- Needed: 120 a year, for a hand clamp that grips a thin steel band so that one carriage can tow another.
- The clamp's body is an aluminium block, 25 mm thick and 90 mm high. A channel in its rear face, 54 mm high and 2.5 mm deep, lets the band run through freely.
- Band: 50 mm high, 0.2 mm thick, hardened.
- An M8 stud with a star knob comes through the block at the channel's middle height and pushes the band backward. This part takes the push.
- The stud's axis is 28 mm from the block's nearer side edge.
- Hand force on the knob gives up to 2 kN.
- Behind the block there are 25 mm to a fixed beam. Only the block's front can be reached with a tool.

This is a small bridge over the channel. It needs strength in bending and threads of its own, because nobody can hold a nut behind it.

Two M6 screws from the front sit 36 mm above and below the stud, which keeps them outside the 54 mm channel. On that 72 mm span, 2 kN in the middle gives 36 Nm. A plate 50 mm wide and 8 mm thick has 533 mm³, so it sees 68 MPa. Eight millimetres is also more than one diameter of M6 thread, and leaves 17 mm free to the beam.

The plate is 90 mm high like the block, and its 50 mm width stays inside the block's edge. I take S235, laser-cut, tapped and zinc-plated: steel holds the threads and isn't scored by the hard band as aluminium would be.

The model, in build123d:

```python
"""Jaw back, drawn where it sits on its carriage: x runs along the band, y backward to the beam, z up.

The stud's axis is at x = 122, z = 0, and the block's rear face is at y = 45.
"""

from build123d import *

BACK = (0, 1, 0)


def pair(half, middle=0):
    return middle - half, middle + half


def grid(xs, ys, zs):
    """All points with one of the xs, one of the ys and one of the zs; each may be a single number."""
    xs, ys, zs = ([v] if isinstance(v, (int, float)) else v for v in (xs, ys, zs))
    return [(x, y, z) for x in xs for y in ys for z in zs]


def moved(points, x=0, y=0, z=0):
    return [(p[0] + x, p[1] + y, p[2] + z) for p in points]


CARRIAGE_T = 20
JAW_T = 25
JAW_H = 90
JAW_BACK_T = 8
KNOB_X = 122
JAW_BACK_SCREWS = grid(KNOB_X, CARRIAGE_T, pair(36))
STANDING = (Align.CENTER, Align.CENTER, Align.MIN)


def block(x, y, z, mode=Mode.ADD):
    """A box between two x, two y and two z."""
    with Locations((min(x), min(y), min(z))):
        Box(abs(x[1] - x[0]), abs(y[1] - y[0]), abs(z[1] - z[0]), align=Align.MIN, mode=mode)


def seats(points, way):
    """Places at the points, with z along way."""
    return [Plane(p, z_dir=way).location for p in points]


def bosses(points, way, d, length, mode=Mode.ADD):
    with Locations(*seats(points, way)):
        Cylinder(d / 2, length, align=STANDING, mode=mode)


def holes(points, way, d, depth):
    bosses(points, way, d, depth, Mode.SUBTRACT)


with BuildPart() as back:
    block(pair(25, KNOB_X), (CARRIAGE_T + JAW_T, CARRIAGE_T + JAW_T + JAW_BACK_T), pair(JAW_H / 2))
    holes(moved(JAW_BACK_SCREWS, y=JAW_T), BACK, 6, JAW_BACK_T)

result = back.part
```
